The head of a display figure turns on a short shaft, and something between shaft and neck housing must keep it where it is turned. Heights are measured down from the shaft's shoulder.

1. The shaft is hard, 6.0 mm across and 5.5 mm long. It is straight for the first 2.8 mm, then tapers to 5.8 mm. It enters from above. Its shoulder is 13.4 mm across.
2. The housing's oblong hole is 18.5 by 15.5 mm with 4.75 mm corners at 5.6 mm down. It narrows upward by 1° a side.
3. A flat plate closes the housing 5.64 mm down.
4. Only the shaft may slip, never this part in the housing.
5. Hold at least 20 N mm. A head of at most 50 g, 10 mm off the axis with the figure lying down, asks 5.
6. Pushing the head on sends up to 12 N through the shoulder into this part.

We need 10,000 a year.

Friction that survives moulding tolerance needs a stretchy grip, so this is a TPU moulding. The bore is 5.7 mm, which stretches 0.3 mm, or 5%, over the shaft. Below the lead-in, 2.5 mm of the shaft's straight length is gripped. Holding 20 N mm there takes 2 × 20 / (π × 6² × 2.5) = 0.14 N/mm² of friction; the real torque is to be tested.

The outside is an oblong rim, 0.1 mm a side larger than the housing. Its shape stops it turning and the press stops it rattling. It has the housing's own 1° taper, so it bears over its full height below a 0.3 mm lead-in.

Four fins, 1.5 mm thick, join the rim to a 9 mm sleeve. The sleeve stands 1 mm higher than the rim, so the shaft's shoulder lands on it alone. There 12 N spreads over 34 mm², about 0.35 N/mm², and passes straight down to the plate.

The part in OpenSCAD (millimetres):

```openscad
/* Neck insert. A soft sleeve that grips the shaft. Four fins tie it to a rim that is pressed into the oblong housing and can't turn there.

Z points up from the top of the neck housing; the shaft's shoulder is at Z = -8.5. */

$fn = 96;

WALL = 1.5;
THIN = 1.2;
DRAFT = 1;
RIB_DRAFT = 0.6;
LEAD_IN = 0.3;
SNUG = 0.06;  // a gap in height between neighbouring pieces
PLAY = 0.2;
GRIP = 2.8;  // the straight part of a long pin or seat; the rest has draft
STRETCH = 0.3;
NECK_WIDE = 21;
NECK_DEEP = 18;
NECK_CORNER = 6;
NECK_HIGH = 16.7;
SHAFT = 6;
KEY_ROOT = -7;
INSERT_PRESS = 0.1;  // a side, in the housing
eps = 0.01;

function rise(run, angle = DRAFT) = abs(run) * tan(angle);

CUP_BOTTOM = KEY_ROOT - WALL;
RETAINER_BOTTOM = 1 - NECK_HIGH + SNUG;
INSERT_BOTTOM = RETAINER_BOTTOM + WALL + SNUG;

top = CUP_BOTTOM - SNUG;
bottom = INSERT_BOTTOM;
rim_top = top - 1;
high = rim_top - bottom;
inset = THIN + rise(NECK_HIGH + bottom) - INSERT_PRESS;

// A solid turned about Z from the corners [radius, level].
module turned(profile) {
    rotate_extrude() polygon(profile);
}

// An oblong block whose four corners are turned from the profile.
module neck_block(profile) {
    hull()
        for (x = [-1, 1], y = [-1, 1])
            translate([x * (NECK_WIDE / 2 - NECK_CORNER), y * (NECK_DEEP / 2 - NECK_CORNER), 0])
                turned(profile);
}

module rim() {
    outer = NECK_CORNER - inset;
    inner = outer - THIN;
    difference() {
        neck_block([
            [0, bottom],
            [outer, bottom],
            [outer - rise(high - LEAD_IN), rim_top - LEAD_IN],
            [outer - rise(high) - LEAD_IN, rim_top],
            [0, rim_top]
        ]);
        // The opening narrows towards the bottom.
        neck_block([
            [0, bottom - eps],
            [inner - rise(high + eps), bottom - eps],
            [inner + rise(eps), rim_top + eps],
            [0, rim_top + eps]
        ]);
    }
}

module boss(diameter, top, root) {
    translate([0, 0, root])
        cylinder(h = top - root, r1 = diameter / 2 + rise(top - root, RIB_DRAFT), r2 = diameter / 2);
}

// A pair of fins in one bar, with draft on all sides.
module fins(size) {
    translate([0, 0, bottom])
        linear_extrude(height = high, scale = [for (s = size) 1 - 2 * rise(high) / s])
            square(size, center = true);
}

// A round socket: a lead-in, a straight seat, and a tapered core below it.
module seat(bore, mouth, floor_level) {
    r = bore / 2;
    grip = GRIP + LEAD_IN;
    turned([
        [0, mouth + eps],
        [r + PLAY, mouth + eps],
        [r + PLAY, mouth],
        [r, mouth - PLAY],
        [r, mouth - grip],
        [r - rise(mouth - floor_level - grip, RIB_DRAFT), floor_level],
        [0, floor_level]
    ]);
}

difference() {
    union() {
        rim();
        boss(SHAFT + 2 * WALL, top, bottom);
        fins([NECK_WIDE - 2 * inset - THIN, WALL]);
        fins([WALL, NECK_DEEP - 2 * inset - THIN]);
    }
    seat(SHAFT - STRETCH, top, bottom - 1);
}
```
